Between squeezes of a caulking gun, this catch keeps the loaded rod from sliding back. It turns on a fixed 4.5 mm pin, between walls 18.4 mm apart. From the pin's axis, the 6.5 mm rod runs 14 mm above, with teeth on its underside: 4 mm pitch, 1.1 mm deep, steep faces to the rear, 19° ramps. The rod pushes rearward with up to 900 N, to be caught about 16 mm ahead of the pin. A second pawl, 14.6 mm wide, dips between pin and rod as it works. A lever's edge sweeps an 18.1 mm radius about a point 18 mm behind and 14 mm below the pin. A spring of 0.8 mm wire, coiled on the pin, lifts the catch from below. Grit and sealant must be expected. Make 200,000 a year.

The catch has to leave its middle free for the second pawl, so it is a U: two ears on the pin, joined by a web further forward. It is 17.8 mm wide outside and 14.8 mm inside, which lets the 14.6 mm pawl pass between the ears.

The web narrows to a 6.5 mm tongue whose edge lies 19.3 mm from the pin. The load draws it into the tooth and gives 900 N/cos 38° = 1.14 kN along the pawl. At the tongue's root this runs about 1.2 mm off the middle of the 1.5 mm sheet: 117 MPa of compression plus about 560 MPa in bending.

The edge is a 0.5 mm land with a 35° bevel under it. On a tooth it touches 2.2 mm² at most, over 400 MPa, so I use C45, blanked and bent first, then hardened and ground at the edge. The ears' bosses have a 4.2 mm radius and clear the sweeping lever by 0.5 mm.

CAD program (FreeCAD, mm):

```python
"""Holding pawl, from its pin's axis, with the tongue pointing forward, to -X.

It is drawn with the web level; in a tooth, the web rises forward at about 45 degrees.
"""

from math import radians, sqrt, tan

import FreeCAD as App
import Part
from FreeCAD import Vector

PAWL_T, PAWL_BEND, PAWL_BOSS = 1.5, 2.3, 4.2
WEB_DROP, WEB_START, EAR_H, TONGUE_W = 2.5, 6.5, 2.5, 6.5
EDGE_LAND, BEVEL = 0.5, 35  # the bevel stays clear of the tooth's crest
HOLD_PAWL = (19.3, 14, 17.8)
PIN_D, PLAY = 4.5, 0.2  # of a pin in a punched hole, before the coat
EAR_FOOT = PAWL_BEND - WEB_DROP


def pawl_tip(length):
    return (length**2 - WEB_DROP**2) ** 0.5


def pawl(length, ears, width):
    """A U section: the ears straddle the rod, and the web ends in a tongue with a ground edge."""
    under, tip = -WEB_DROP - PAWL_T, pawl_tip(length)
    outer = PAWL_BEND + PAWL_T
    flat = width / 2 - outer

    def point(y, z):
        return Vector(-WEB_START, y, z)

    def bend(side, radius):
        mid = radius * sqrt(0.5)
        return Part.Arc(
            point(side * (flat + radius), EAR_FOOT),
            point(side * (flat + mid), EAR_FOOT - mid),
            point(side * flat, EAR_FOOT - radius),
        ).toShape()

    section = Part.Wire([
        bend(-1, outer),
        Part.makeLine(point(-flat, under), point(flat, under)),
        bend(1, outer),
        Part.makeLine(point(width / 2, EAR_FOOT), point(width / 2 - PAWL_T, EAR_FOOT)),
        bend(1, PAWL_BEND),
        Part.makeLine(point(flat, -WEB_DROP), point(-flat, -WEB_DROP)),
        bend(-1, PAWL_BEND),
        Part.makeLine(point(PAWL_T - width / 2, EAR_FOOT), point(-width / 2, EAR_FOOT)),
    ])
    channel = Part.Face(section).extrude(Vector(WEB_START - ears, 0, 0))

    side = width / 2
    boss_top = Vector(0, side, PAWL_BOSS)
    boss_foot = Vector(-((PAWL_BOSS**2 - EAR_FOOT**2) ** 0.5), side, EAR_FOOT)
    outline = Part.makePolygon([
        boss_top,
        Vector(-PAWL_BOSS, side, PAWL_BOSS),
        Vector(-ears, side, EAR_FOOT + EAR_H),
        Vector(-ears, side, EAR_FOOT),
        boss_foot,
    ])
    boss = Part.Arc(boss_foot, Vector(PAWL_BOSS, side, 0), boss_top).toShape()
    ear = Part.Face(Part.Wire(outline.Edges + [boss])).extrude(Vector(0, -PAWL_T, 0))
    corner = Vector(-ears, side - PAWL_T / 2, EAR_FOOT + EAR_H)
    ear = ear.makeFillet(
        PAWL_T, [e for e in ear.Edges if e.CenterOfMass.distanceToPoint(corner) < 1e-4]
    )
    ear = ear.cut(
        Part.makeCylinder((PIN_D + PLAY) / 2, width, Vector(0, 0, 0), Vector(0, 1, 0))
    )

    tongue = Part.Face(Part.makePolygon([
        Vector(x, -TONGUE_W / 2, z)
        for x, z in [
            (-ears, under),
            (-ears, -WEB_DROP),
            (-tip, -WEB_DROP),
            (-tip, -WEB_DROP - EDGE_LAND),
            ((PAWL_T - EDGE_LAND) / tan(radians(BEVEL)) - tip, under),
            (-ears, under),
        ]
    ])).extrude(Vector(0, TONGUE_W, 0))

    other_ear = ear.mirror(Vector(0, 0, 0), Vector(0, 1, 0))
    return channel.fuse([ear, other_ear, tongue]).removeSplitter()


result = pawl(*HOLD_PAWL)
Part.show(result)
```
